A wire feeder of about 5 kg rides on a welding robot's forearm, and this part carries it between two upright cheeks whose inner faces are 63.9 mm apart. Each cheek has two holes for M5 bolts, 43 mm apart. Measure from the rear bolt, on the centre line, forward and to the left. The feeder stands on an insulating plate whose underside is 17.5 mm above the bolts, held by M5 screws at (-10, -17), (94, -17) and (94, 17). Two of the feeder's own screws come through that plate at (65, 12) and (-55, 12), with 12 mm washers. They are at welding voltage and need 6 mm of air around them. The arm swings and tilts in every direction. The yearly need is 300.

A channel turned legs down fits between the cheeks and gives a flat top, so this is one laser-cut blank with two bends. It is 3.04 mm S235, powder coated: cheap, and stiff enough in this form.

The outside width is 63.5 mm. At the full 63.9 mm between the cheeks there would be no room for the powder coat, which adds 0.1 to 0.2 mm. So 0.2 to 0.3 mm stays free for slipping it in, and the bolts then draw the cheeks in against the legs. The legs are 26.5 mm deep, which puts the bolt holes 9 mm above their lower edge, and four bolts through two legs resist tipping in every direction.

The top is 162 mm long and has three 5.5 mm holes for the plate. A 25 mm hole surrounds the live screw at (65, 12) and leaves 6.5 mm round its washer. Its edge is only 1.2 mm from the start of the left bend, where twice the thickness, 6 mm, is the usual least, so bending would pull it out of shape: the laser cuts only an 8 mm pilot there, and the hole is cut to size after bending, before the coating. The program builds the finished hole; the flat drawing for the laser gets the pilot. The 5.5 mm holes keep 5.9 mm from the bends, near enough, and are cut in the blank. The other live screw needs no hole, because the shelf ends 22 mm behind the rear bolt, 27 mm short of that washer. The legs' lower corners are cut off at the front end.

The part in CadQuery (millimetres):

```python
"""Shelf. x runs forward, y to the left and z up; the rear bolt lies at x = -98, z = 129."""

import cadquery as cq

CLEAR = {2.5: 2.9, 3: 3.4, 4: 4.5, 5: 5.5, 6: 6.6, 8: 9, 10: 11, 12: 13}
LONG_PLATE_W = 70
SHEET_T = 3.04
SHELF_PLAY = 0.21  # a side, between the bare shelf and the cheeks: room for the powder coat
RISER_BOLTS = (-98, -55)
RISER_BOLT_Z = 129
SHELF, SHELF_LOW, SHELF_TOP, SHELF_SCREWS = (-120, 42), 120, 146.5, [(-108, -17), (-4, -17), (-4, 17)]
FEEDER_AT = (-93, 0, 235)  # the wire's line, midway between the roll pairs
AXLE_Z = -12
FOOT_X = 60

FOOT_SCREWS = [(FEEDER_AT[0] + s * FOOT_X, -AXLE_Z) for s in (-1, 1)]


def bar(x0, x1, half, low, top, r):
    """A solid bar along x, its two upper edges rounded."""
    return (
        cq.Workplane("XY", origin=(x0, 0, low))
        .box(x1 - x0, 2 * half, top - low, centered=(False, True, False))
        .edges("|X and >Z")
        .fillet(r)
    )


def channel(x0, x1, half, back, edge):
    """A U of sheet along x: its back's outer face at height back, its legs ending at edge."""
    inside = bar(x0, x1, half - SHEET_T, edge, back - SHEET_T, SHEET_T)
    return bar(x0, x1, half, edge, back, 2 * SHEET_T).cut(inside)


def make_shelf():
    """The blank has only an 8 mm pilot for the 25 mm hole, which is cut to size after bending."""
    half = LONG_PLATE_W / 2 - SHEET_T - SHELF_PLAY
    slope = (
        cq.Workplane("XZ")
        .polyline([(0, SHELF_LOW), (SHELF[1], SHELF_LOW), (SHELF[1], SHELF_LOW + 12)])
        .close()
        .extrude(40, both=True)
    )
    side = cq.Workplane("XZ", origin=(0, -half, RISER_BOLT_Z))
    top = cq.Workplane("XY", origin=(0, 0, SHELF_TOP))
    return (
        channel(*SHELF, half, SHELF_TOP, SHELF_LOW)
        .cut(slope)
        .copyWorkplane(side)
        .pushPoints([(x, 0) for x in RISER_BOLTS])
        .hole(CLEAR[5])
        .copyWorkplane(top)
        .pushPoints(SHELF_SCREWS)
        .hole(CLEAR[5], SHEET_T + 0.5)
        .copyWorkplane(top)
        .pushPoints([FOOT_SCREWS[1]])
        .hole(25, SHEET_T + 0.5)
    )


result = make_shelf()
```
